A floating cable enters a pool cleaner through its top panel. A soft boot on the cable has a flange that lies against the panel's underside, and this part holds it there. Pull on the cable goes from the flange into the panel; the clamp only keeps the flange seated.

Datum: the point on the panel's underside midway between two 3.2 mm holes, which lie 20 mm to either side along y.

- The panel is 2.5 mm thick.
- The flange is 32 mm wide along y and 7.1 mm thick when free. It must be squeezed by 0.6 mm.
- A 7 mm cable leaves below the flange, 40° from vertical toward +x. It is 6.5 to 9 mm from the datum at depths of 6.5 to 9.5 mm.
- The clamp must go on with the cable's boot and plug already fitted.
- Chlorinated water; 20,000 a year.

A closed ring could not pass the boot or the plug, so the clamp is a fork. Its 10 mm slot is open toward +x, the way the cable leans, and leaves room round the 7 mm jacket.

Two bosses rise 6.5 mm from the plate and stop against the panel. They set the squeeze: the 7.1 mm flange is pressed to 6.5 mm however hard the screws are driven. At 20 mm from the middle they stand just outside the 32 mm flange.

Screws of 2.9 mm come down through the panel and form their own thread in the bosses, so no nuts are needed inside the machine.

The plate is 3 mm thick and 52 mm long. Acetal suits it because it stays tough and stable in water, and moulding gives plate, slot and bosses in one shot without slides. Free chlorine slowly attacks acetal, though, so the grade must be one that its maker rates for chlorinated water at pool strength.

The part in build123d (millimetres):

```python
"""Cable clamp. A fork that goes round the cable and holds the boot's flange up under the panel.
z = 0 is the plate's upper face, 6.5 mm below the datum on the panel's underside."""

import math
from build123d import *

WALL = 2.5
CORE_DRAFT = 0.6  # degrees, on the bosses; the pilot bores are straight
SMALL_PILOT = 2.3
SMALL_BOSS = 6.4
PAD_H = 251.5
CLAMP_H = 242.5
CLAMP_SCREW = 20
NEAR = Location(Plane.XZ)
CUT = Mode.SUBTRACT


def tan(degrees):
    return math.tan(math.radians(degrees))


def outline(corners, inset=0.0, z=0.0):
    """A closed line through corners (x, y, radius), moved inward by inset."""
    points = [Vector(c[0], c[1], z) for c in corners]
    way = math.copysign(1, sum(a.cross(b).Z for a, b in zip(points, points[1:] + points[:1])))
    bends = []
    for k, p in enumerate(points):
        a, b = (p - points[k - 1]).normalized(), (points[(k + 1) % len(points)] - p).normalized()
        turn = math.atan2(a.cross(b).Z, a.dot(b))
        p += Vector(0, 0, way).cross(a + b) * (inset / (1 + a.dot(b)))
        r = max(corners[k][2] - inset * math.copysign(1, turn * way), 0.3) if len(corners[k]) > 2 and corners[k][2] else 0
        leg = r * math.tan(abs(turn) / 2)
        bends.append((p - a * leg, p + (b - a).normalized() * (r / math.cos(turn / 2) - r), p + b * leg) if r else (p,))
    edges = []
    for bend, following in zip(bends, bends[1:] + bends[:1]):
        edges += [Edge.make_three_point_arc(*bend)] if len(bend) > 1 else []
        edges.append(Edge.make_line(bend[-1], following[0]))
    return Wire(edges)


def oblong(w, h, r=0, x=0, y=0):
    return [(x + sx * w / 2, y + sy * h / 2, r) for sx, sy in ((1, -1), (1, 1), (-1, 1), (-1, -1))]


def blend(*wires):
    return Solid.make_loft(list(wires), ruled=True)


def prism(corners, z0, z1, draft=0.0, inset=0.0):
    """The outline at z0, drawn to z1 and narrowing by the draft."""
    if not draft:
        return Solid.extrude(Face(outline(corners, inset, z0)), (0, 0, z1 - z0))
    return blend(outline(corners, inset, z0), outline(corners, inset + abs(z1 - z0) * tan(draft), z1))


def turned(*profile):
    """A profile (radius, z, corner radius) turned about z."""
    return Solid.revolve(NEAR * Face(outline(profile)), 360, Axis.Z)


def peg(d, z0, z1, draft=CORE_DRAFT):
    """A round boss or bore, d across at z0 and narrowing toward z1."""
    return turned((0, z0), (d / 2, z0), (d / 2 - abs(z1 - z0) * tan(draft), z1), (0, z1))


with BuildPart() as clamp:
    add(prism([(-6, -26, 5), (6, -26, 5), (24, -9, 3), (24, 9, 3), (6, 26, 5), (-6, 26, 5), (-14, 0, 20)], -3, 0))
    add(prism(oblong(40, 10, 4.9, x=19.5), -4, 1), mode=CUT)
    with Locations((0, CLAMP_SCREW), (0, -CLAMP_SCREW)):
        add(peg(SMALL_BOSS, -1, PAD_H - WALL - CLAMP_H))
        add(peg(SMALL_PILOT, -4, 10, 0), mode=CUT)

result = clamp.part
```
